We need a quarter of the funnel that catches a legless quadcopter as it lands. Forty a year; four are glued edge to edge. Datum: the funnel's axis, at lip height.

- The aircraft comes down as a 78 mm round body with a flat end of 27 mm radius, up to 60 mm off centre. It must slide to the middle.
- At 100 mm down, the funnel meets a sleeve of 41 mm bore radius. The sleeve's socket, 49.3 mm in radius, reaches 14 mm up round the funnel. One M3 screw enters radially at mid-quarter, 93 mm down.
- The funnel rests on a box top 12 mm down, which has an opening of 126 mm radius. A ring clamps it there, with 3 mm of height under it out to 157.5 mm radius; above that the ring's bore radius is 141.3 mm.
- Clamp screws, 4 mm, stand on a 151 mm radius every 22.5°, the first 21.75° from the starting edge.

It may sit in a car at 60 °C.

The inside is a quarter-circle of 100 mm radius, from level at the lip to upright at the throat, so the body meets no edge where it enters the sleeve. At 60 mm off centre the body's end touches 87 mm out. The slope there is 33°, and it slides while friction is below 0.64.

I print it in PETG, which stands a 60 °C car better than PLA. The sector stands on one seam, so near it the layers run down the slope; towards the other seam they cross it as fine steps. The wall is 2.4 mm.

At the foot the wall thickens to a 49 mm outer radius over 14 mm. It fits the socket with 0.3 mm of play and gives a threaded insert a hole 6 mm deep. At the lip a short skirt drops to a 3 mm flange of 157 mm radius, which the ring clamps. Its 4.5 mm holes leave the screws some play.

The part in CadQuery (millimetres):

```python
"""Funnel sector. A quarter of the trumpet; its origin is the middle of the lip."""

from math import cos, radians, sin, sqrt
import cadquery as cq

INSERT_D = 4
INSERT_HOLE = 6
LEAD_IN = 0.4
SMALL_HOLE_D = 4.5
BODY_R = 39
SECTORS, SECTOR_ANGLE, RIM_ANGLE = 4, 22, 10
THROAT_R, FLARE_R = BODY_R + 2, 100
FUNNEL_T, FLANGE_R, FLANGE_T = 2.4, 157, 3
LIP_R = THROAT_R + FLARE_R
RIM_H = 12
RIM_SCREWS = 16
RIM_SCREW_R = 151
FOOT_R = 49
FOOT_H = 14


def polar(radius, angle):
    return radius * cos(radians(angle)), radius * sin(radians(angle))


def radial(angle, radius, height):
    """A plane that faces away from the funnel's axis."""
    return cq.Plane(
        origin=(*polar(radius, angle), height),
        xDir=(*polar(1, angle + 90), 0),
        normal=(*polar(1, angle), 0),
    )


def flare_middle(radius):
    """The point halfway along the flare's arc of this radius."""
    x, z = polar(radius, 135)
    return LIP_R + x, z - FLARE_R


back_r = FLARE_R - FUNNEL_T
sector = (
    cq.Workplane("XZ")
    .moveTo(THROAT_R, -FLARE_R)
    .threePointArc(flare_middle(FLARE_R), (LIP_R, 0))
    .lineTo(LIP_R, FLANGE_T - RIM_H)
    .lineTo(FLANGE_R, FLANGE_T - RIM_H)
    .lineTo(FLANGE_R, -RIM_H)
    .lineTo(LIP_R - FUNNEL_T, -RIM_H)
    .lineTo(LIP_R - FUNNEL_T, sqrt(back_r**2 - FUNNEL_T**2) - FLARE_R)
    .threePointArc(
        flare_middle(back_r),
        (LIP_R - sqrt(back_r**2 - FOOT_H**2), FOOT_H - FLARE_R),
    )
    .lineTo(FOOT_R, FOOT_H - FLARE_R)
    .lineTo(FOOT_R, -FLARE_R)
    .close()
    .revolve(360 / SECTORS, (0, 0), (0, 1))
)

step = 360 / RIM_SCREWS
rim_holes = (
    cq.Workplane("XY", origin=(0, 0, -RIM_H))
    .polarArray(RIM_SCREW_R, RIM_ANGLE - SECTOR_ANGLE + step / 2 + step, 360, RIM_SCREWS)
    .circle(SMALL_HOLE_D / 2)
    .extrude(FLANGE_T)
)
sector = sector.cut(rim_holes)

sector = (
    sector.copyWorkplane(cq.Workplane(radial(45, FOOT_R, FOOT_H / 2 - FLARE_R)))
    .pushPoints([(0, 0)])
    .cskHole(INSERT_D, INSERT_D + 2 * LEAD_IN, 90, INSERT_HOLE)
)

result = sector
```
